A wire shelf in a stock cage needs support between its side rails. Three of these parts run across it, under the wires.

- The rails are 20 mm square steel tube, with their inner faces 610 mm apart.
- Twenty steel wires of 4.5 mm run from front to back at a pitch of 30 mm. Their undersides lie 2.25 mm below the rails' mid-height and are held by the part at each crossing.
- Worst load on one part: 390 N spread along it, when the whole shelf load lies on the front half.
- The shelf is lifted by hand each time the cage is stored, so weight counts.
- Used in damp rooms.
- Quantity: 9,000 a year.

A flat bar on edge is stiff for its weight, and the welded wires keep its top edge from tipping over. It is sawn from stock to 610 mm, so that it butts between the rails, and needs no other work before it is welded in and zinc plated with the shelf.

The section is 3 x 15 mm. Taken as simply supported, the moment is 390 x 610 / 8 = 29.7 N m. On 112.5 mm³ that is 264 MPa. S235 would yield, so the bar is S355; the welded ends add some margin.

With its top at the wires' undersides, the bar meets the flat of the rail's side over nearly 5 mm of height, enough for a weld at each end, and hangs 7 mm below the rail. One bar weighs 0.22 kg.

The model, in CadQuery:

```python
"""Shelf bar."""

import cadquery as cq

deck_tube = 20
deck_x = 315
deck_inside = 2 * deck_x - deck_tube
shelf_bar = (3, 15)


def flat_bar(t, h, length=deck_inside):
    """A length of stock along z, about its middle."""
    return cq.Workplane("XY").box(t, h, length)


result = flat_bar(*shelf_bar)
```
